We want one clear door over the front and top of a printer, hinged on the roof and opening 70°.

Distances are from the hinge axis, in front of it and below it.

- It lies between two pillars, 548 mm apart at the front and 533 mm at the roof, and follows their profile: 461 mm in front at the foot and up to 279 mm below; 513 mm in front at 159 mm below; 358 mm in front at roof level.
- The chamber's opening is 500 mm wide. A sill lies 669 mm below.
- Hinges: the lid rests on their leaves, 2 mm below the axis; M4 screws 34 mm in front, 144 and 170 mm either side of centre.
- Gas springs, 100 N each: brackets with M4 screws 74 mm in front, 221 and 233 mm either side.
- Separate stiffeners are bonded along the edges and at the screws.

The chamber gets warm. Users wipe the door often. 400 a year.

Clear, wiped often and bent along straight lines: that suits acrylic, which resists scratches better than polycarbonate. The blank is laser-cut from 4 mm sheet, which also leaves clean edges, and is bent hot over a form. Both leave stresses, and stressed acrylic crazes where solvent or alcohol wets it. So the door is annealed at 80 °C before the stiffeners are bonded and again after, and users wipe it with soapy water, not alcohol.

At 524 mm wide, the pane overlaps the 500 mm opening by 12 mm a side and keeps at least 4 mm to the pillars. Its foot ends about 2 mm above the sill.

Three bends follow the pillars. The shallow one at the waist has a 100 mm radius, the two at the shoulder and roof edge 14 mm on the outside. All run straight across, so one form does each bend.

The lid ends 10 mm in front of the hinge axis. Its eight holes are 4.5 mm for M4: warmed by 20 K, acrylic grows about 0.4 mm between the hinges, and the play takes that up. The bonded stiffeners spread the springs' force.

The model, in CadQuery:

```python
"""Door, shut. x = 0 is its centre line, y runs to the rear and z up; the hinge axis lies at y = 152, z = 769."""

import math
import cadquery as cq

FRONT_Y = -361
KINK_Z = 490
SHOULDER_Z = 612
BROW_Y = -204
HINGE_X = 157
HINGE_Y = 152
KNUCKLE = 8
HINGE_SCREWS = [(s * HINGE_X + dx, HINGE_Y) for s in (-1, 1) for dx in (-13, 13)]
SIDES = (-1, 1)
CLEAR = {2.5: 2.9, 3: 3.4, 4: 4.5, 5: 5.5, 6: 6.6}
FOOT_HOLES = (16, 28)
DOOR_W = 524
DOOR_T = 4
LID_Z = 771
DOOR_Y = -309
DOOR_LINE = [(DOOR_Y, 101.5), (DOOR_Y, KINK_Z, 100), (FRONT_Y, SHOULDER_Z - 2, 14), (BROW_Y - 2, LID_Z, 14), (HINGE_Y - KNUCKLE - 2, LID_Z)]
LEAF_REACH = 34
LEAF_SCREWS = [(x, HINGE_Y - LEAF_REACH) for x, y in HINGE_SCREWS]
STRUT_X = 241
STRUT_HEAD_DROP = 14
STRUT_HEAD = (78, LID_Z - DOOR_T - STRUT_HEAD_DROP)
LID_STRUT_SCREWS = [(s * (STRUT_X + 8 - x), STRUT_HEAD[0]) for s in SIDES for x in FOOT_HOLES]


def strip(corners, t):
    """The outline of a bent sheet: one face runs through the corners (x, y, radius), the other lies t to its right."""
    points = [cq.Vector(c[0], c[1], 0) for c in corners]
    ways = [(b - a).normalized() for a, b in zip(points, points[1:])]
    right = [cq.Vector(w.y, -w.x, 0) * t for w in ways]
    other = [points[0] + right[0]]
    other += [p + (a + b) * (1 / (1 + u.dot(v))) for p, a, b, u, v in zip(points[1:], right, right[1:], ways, ways[1:])]
    other += [points[-1] + right[-1]]
    radii = [(c[2] + math.copysign(1, u.cross(v).z) * t,) for c, u, v in zip(corners[1:], ways, ways[1:])]
    return [*corners, *reversed([(p.x, p.y, *r) for p, r in zip(other, [(), *radii, ()])])]


outline = strip(DOOR_LINE, DOOR_T)
door = (
    cq.Workplane("YZ", origin=(-DOOR_W / 2, 0, 0))
    .polyline([c[:2] for c in outline])
    .close()
    .extrude(DOOR_W)
)
for y, z, r in (c for c in outline if len(c) == 3):
    door = door.edges(cq.selectors.NearestToPointSelector((0, y, z))).fillet(r)

door = (
    door.faces(">Z")
    .workplane(origin=(0, 0, LID_Z))
    .pushPoints(LEAF_SCREWS + LID_STRUT_SCREWS)
    .hole(CLEAR[4], DOOR_T)
)

result = door
```
